A belt idler in a wafer transfer arm turns on two 8 × 19 × 6 mm ball bearings, and this fixed pin carries them. It stands in an 8 mm hole through an aluminium slider that is 7.5 mm thick there; above the slider's top face the bearings must fill the height from 2.5 to 14.5 mm, each may be 0.12 mm narrow, and only their inner rings, up to 11 mm diameter, may be touched. An M5 button-head screw from above holds them down. The belt presses sideways with about 50 N, 8.5 mm above the slider; each arm has two idlers, so 400 pins a year.

The pin is a small stepped shaft, so it is turned from stainless 303 bar and tapped.

Its foot is 8.03 mm across, a press fit in the slider's hole, and 7.35 mm long, so it ends just inside the slider's underside. An 11 mm collar, 2.5 mm high, stops the press and lifts the bearings to their height. It touches the inner rings only.

The journal is 7.985 mm, so the bearings slide on by hand. It ends at 14.1 mm, 0.4 mm below the upper bearing's face. Two bearings that are each 0.12 mm narrow still stand proud, and the screw clamps the rings, not the pin.

The M5 thread is 9 mm deep, and its core hole ends inside the collar, so the foot stays solid. That is where bending is greatest: 50 N × 8.5 mm = 425 N mm, which over 50 mm³ makes 8.5 MPa.

CAD program (CadQuery, mm):

```python
"""Upper idler pin."""

import math
import cadquery as cq

LEAD = 0.3  # lead-in chamfer
PRESS = 0.03  # added to a pressed spigot
JOURNAL_PLAY = 0.015
DRAW = 0.15  # the foot ends so far inside the slider's underside
PIN_DRAW = 0.4  # the journal ends so far short of the upper bearing's face; each bearing may be 0.12 narrow
THREAD_PITCH = {2.5: 0.45, 3: 0.5, 4: 0.7, 5: 0.8}
RUN_OUT = 4  # pitches of core hole under a blind thread
POINT = 140  # of the drills
IDLER_BEARING = (8, 19, 6, 11, 16)  # 698 ZZ
UPPER_IDLER = dict(collar=2.5, bearings=2, bearing=IDLER_BEARING, pin_screw=5, pin_thread=9, deck=7.5)


def blind(d, depth, core, core_depth):
    """A hole of diameter d, and under it the rest of the drilled core hole with its point."""
    tip = core_depth + core / 2 / math.tan(math.radians(POINT / 2))
    return (
        cq.Workplane("XZ")
        .polyline([(0, 0), (d / 2, 0), (d / 2, -depth), (core / 2, -depth), (core / 2, -core_depth), (0, -tip)])
        .close()
        .revolve(360, (0, 0), (0, 1))
    )


def tapped(m, depth):
    return blind(m, depth, m - THREAD_PITCH[m], depth + RUN_OUT * THREAD_PITCH[m])


def pin_height(idler):
    return idler["collar"] + idler["bearings"] * idler["bearing"][2] - PIN_DRAW


idler = UPPER_IDLER

bore, _, _, collar, _ = idler["bearing"]
journal, spigot, foot, top = bore - JOURNAL_PLAY, bore + PRESS, DRAW - idler["deck"], pin_height(idler)
stud = (
    cq.Workplane("XY")
    .circle(collar / 2)
    .extrude(idler["collar"])
    .union(cq.Workplane("XY").circle(spigot / 2).extrude(foot))
    .union(cq.Workplane("XY").circle(journal / 2).extrude(top))
    .edges("<Z or >Z")
    .chamfer(LEAD)
    .cut(tapped(idler["pin_screw"], idler["pin_thread"]).translate((0, 0, top)))
)

result = stud
```
